When a pool robot is lifted out, its body is full of water that should run out through the floor. While it works, the pump's suction inside must not draw water in by the same way. This part is the valve.

The floor plate is 2.5 mm thick. Around a 5 mm centre hole it has six 10 mm holes, on a circle of 12 mm radius. The outside of the plate is 12 mm above the pool floor. Inside there is 40 mm of free height.

Suction is 0.02 bar. On lifting, about 100 mm of water stands on the plate. Fitting should need no tool and no second piece. Chlorinated or salt water to 35 °C, some grit. We build 20,000 robots a year with two valves each.

An umbrella valve does this in one piece. Its disc lies against the outside of the plate, so suction pulls it shut and the weight of water pushes it open. A head of 100 mm on six holes gives 0.001 x 471 = 0.5 N, enough to bend a thin rubber disc; the opening is to be tested.

The disc is 42 mm across and the holes end at 34 mm, which leaves a 4 mm sealing lap. It is 1.6 mm thick and thins to 1 mm at the edge, so the edge follows the plate. It takes little of the 12 mm below.

A 4.8 mm stem fills the centre hole. Its 6.4 mm barb, tapered to 3 mm, is pushed through and holds inside. EPDM stands chlorine, and the barb can be stripped out of a simple pressing mould.

The part in build123d (millimetres):

```python
"""Drain flap. An umbrella valve: suction shuts it, and the water's weight opens it when the robot is lifted."""

import math
from build123d import *

WALL = 2.5
DRAIN_D = 42


def outline(axis, at, points, radius=0):
    """A closed wire square to an axis. Its points are (y, z), (x, z) or (x, y)."""
    spots = [Vector({"x": (at, u, v), "y": (u, at, v), "z": (u, v, at)}[axis]) for u, v in points]
    if not radius:
        return Wire.make_polygon(spots)
    corners = []
    for k, p in enumerate(spots):
        a, b = spots[k - 1] - p, spots[(k + 1) % len(spots)] - p
        half = math.radians(a.get_angle(b)) / 2
        leg = min(radius / math.tan(half), 0.48 * a.length, 0.48 * b.length)
        a, b = a.normalized(), b.normalized()
        corners.append((p + a * leg, p + (a + b).normalized() * (leg * (1 - math.sin(half)) / math.cos(half)), p + b * leg))
    return Wire([e for k, c in enumerate(corners) for e in (Edge.make_line(corners[k - 1][2], c[0]), Edge.make_three_point_arc(*c))])


def turned(profile):
    """A profile of (radius, z) revolved about z."""
    return Solid.revolve(Face(outline("y", 0, profile)), 360, Axis.Z)


with BuildPart() as flap:
    add(turned([(0, -1.6), (DRAIN_D / 2 - 3, -1.6), (DRAIN_D / 2, -1), (DRAIN_D / 2, 0), (2.4, 0), (2.4, WALL), (3.2, WALL), (3.2, WALL + 0.8), (1.5, WALL + 4), (0, WALL + 4)]))

result = flap.part
```
